- The fixed link of a wrist trainer's linkage: it ties the hand's pivot to the bearing of the driving crank and stops the hand at both ends.
- Datum: wrist axis (0, 0), x toward the hand, y toward the back of the hand.
- Pivot sleeve: 7.94 mm outside, clamped on the outer face by an M4 screw and a nut behind.
- Crank bearing at (−29, 56.6): 19 mm outside, with a 21 mm flange on the inner side. It must float along its axis. It pushes with up to 575 N in the plate's plane.
- Fixing: M3 inserts in a plastic saddle at (−11, 7), (−24, 16) and (−12, −8); an M4 thread in a metal post at (−34, 37.25).
- A crank up to 18 mm wide turns about the bearing's centre, 46° each side of +x. It steps outward past the bearing and lies in the plate's plane only from 14.5 to 42 mm from that centre.
- The hand's lever, 14 mm wide, swings close over the outer face. It must stop at 45° back and 60° forward, against an M4 screw head 7 mm across.
- 30 a year.

All the holes lie in one plane, so a flat 4 mm plate does: 7075-T6, laser-cut, then reamed and tapped where fits matter, and anodised.

The bearing's seat is reamed to 19.02 mm, so the outer ring slides and no thrust builds up. The eye keeps 3 mm of metal round it.

On the crank's side the outline is cut back by a throat of 12 mm radius, which lets the crank swing by. That leaves a waist 12.9 mm wide. At worst, with the post taking nothing, 575 N × 29.3 mm = 16.8 Nm bends it by about 150 MPa, under a third of the alloy's yield. For that reason the waist has no lightening hole.

The pivot sleeve stands in an 8 mm socket, 1.5 mm deep, so the socket's wall takes the side load and not the M4 screw. The fixing screws are countersunk under the sweeping lever.

One screw stops the hand both ways. Its thread is at (−2.3, −17.1), where the lever's shank meets the head in flexion and its tail in extension.

The model, in build123d:

```python
"""Hinge plate, drawn with its outer face down: that face is z = 0, and z runs inward."""

import math
from collections import namedtuple
from itertools import pairwise
from build123d import *

WRIST_RANGE = (-45, 60)  # extension, flexion
CAP = {2.5: (4.5, 2.5), 4: (7, 4)}
SUNK = {2.5: 5.6, 3: 6.72, 4: 8.96}
CLEAR = {2.2: 2.5, 2.5: 2.7, 3: 3.4, 4: 4.5}
SHAFT_Z = 23.6
POST_W = 10
POST_H = 8.5
HINGE = (29, -33)
LINK_T = 4
CRANK_BEARING = (10, 19, 5)
CRANK_BEARING_SEAT = CRANK_BEARING[1] + 0.02
PLATE_EYE_R, PLATE_POST_R, PLATE_THROAT = 12.5, 7, (-13, 36, -12)  # the throat lets the crank swing by
HUB_R = 8.5
LEVER_W = 14
HINGE_SCREWS = [(-11, 7), (-24, 16), (-12, -8)]
HINGE_EAR_R = 5
HINGE_SOCKET = 1.5
BUSH_ID = 8
PIN_BORE = 4.1
POST_AT = (-POST_W / 2, POST_H / 2)
PLATE_EYE, PLATE_POST = ((x - HINGE[0], z - HINGE[1]) for x, z in ((0, SHAFT_Z), POST_AT))
Run = namedtuple("Run", "x y heading length bend")  # bend: 1 / radius, positive to the left, 0 on a line


def along(run, s):
    if not run.bend:
        return run.x + s * math.cos(run.heading), run.y + s * math.sin(run.heading)
    to = run.heading + s * run.bend
    return run.x + (math.sin(to) - math.sin(run.heading)) / run.bend, run.y - (math.cos(to) - math.cos(run.heading)) / run.bend


def belt(*wheels):
    """The way of a belt past wheels (x, y, r). It rounds a wheel anticlockwise if r is positive, and skips one that it doesn't touch."""
    spans = []
    for (x0, y0, r0), (x1, y1, r1) in pairwise(wheels):
        apart = math.hypot(x1 - x0, y1 - y0)
        heading = math.atan2(y1 - y0, x1 - x0) - math.asin((r1 - r0) / apart)
        spans.append(Run(x0 + r0 * math.sin(heading), y0 - r0 * math.cos(heading), heading, math.sqrt(apart**2 - (r1 - r0) ** 2), 0))
    path = spans[:1]
    for k, (a, b) in enumerate(pairwise(spans), 1):
        if r := wheels[k][2]:
            wrap = (b.heading - a.heading) * math.copysign(1, r) % math.tau
            if not 0.03 < wrap < 5.8:
                return belt(*wheels[:k], *wheels[k + 1 :])
            path.append(Run(*along(a, a.length), a.heading, wrap * abs(r), 1 / r))
        path.append(b)
    return path


def edges_of(path):
    return [Edge.make_three_point_arc(*(along(r, r.length * f) for f in (0, 0.5, 1))) if r.bend else Edge.make_line(along(r, 0), along(r, r.length)) for r in path]


def outline(*wheels):
    """The face inside a closed belt."""
    return Face(Wire(edges_of(belt(*wheels, *wheels[:2])[:-1])))


def polar(r, angle):
    return r * math.cos(math.radians(angle)), r * math.sin(math.radians(angle))


STOP_SWING = 90 - (WRIST_RANGE[1] - WRIST_RANGE[0]) / 2  # one screw's head stops the wrist: the lever's shank meets it in flexion, its tail in extension
WRIST_STOP = polar((LEVER_W + CAP[4][0]) / 2 / math.sin(math.radians(STOP_SWING)), -WRIST_RANGE[1] - STOP_SWING)
UP = (Align.CENTER, Align.CENTER, Align.MIN)


def hinge_outline():
    stop = (*WRIST_STOP, CAP[4][0] / 2 + 2)
    return outline((0, 0, HUB_R), PLATE_THROAT, (*PLATE_EYE, PLATE_EYE_R), (*PLATE_POST, PLATE_POST_R), *((x, z, HINGE_EAR_R) for x, z in HINGE_SCREWS[1:]), stop)


with BuildPart() as part:
    extrude(hinge_outline(), amount=LINK_T)
    Hole(PIN_BORE / 2)
    Cylinder(BUSH_ID / 2, HINGE_SOCKET, align=UP, mode=Mode.SUBTRACT)
    with Locations(PLATE_EYE):
        Hole(CRANK_BEARING_SEAT / 2)
    with Locations(WRIST_STOP):
        Hole(4 / 2)
    for d, points in ((3, HINGE_SCREWS), (4, [PLATE_POST])):
        with Locations(*(Pos(p) * Rot(180, 0, 0) for p in points)):
            CounterSinkHole(CLEAR[d] / 2, SUNK[d] / 2, counter_sink_angle=90)

result = part.part
```
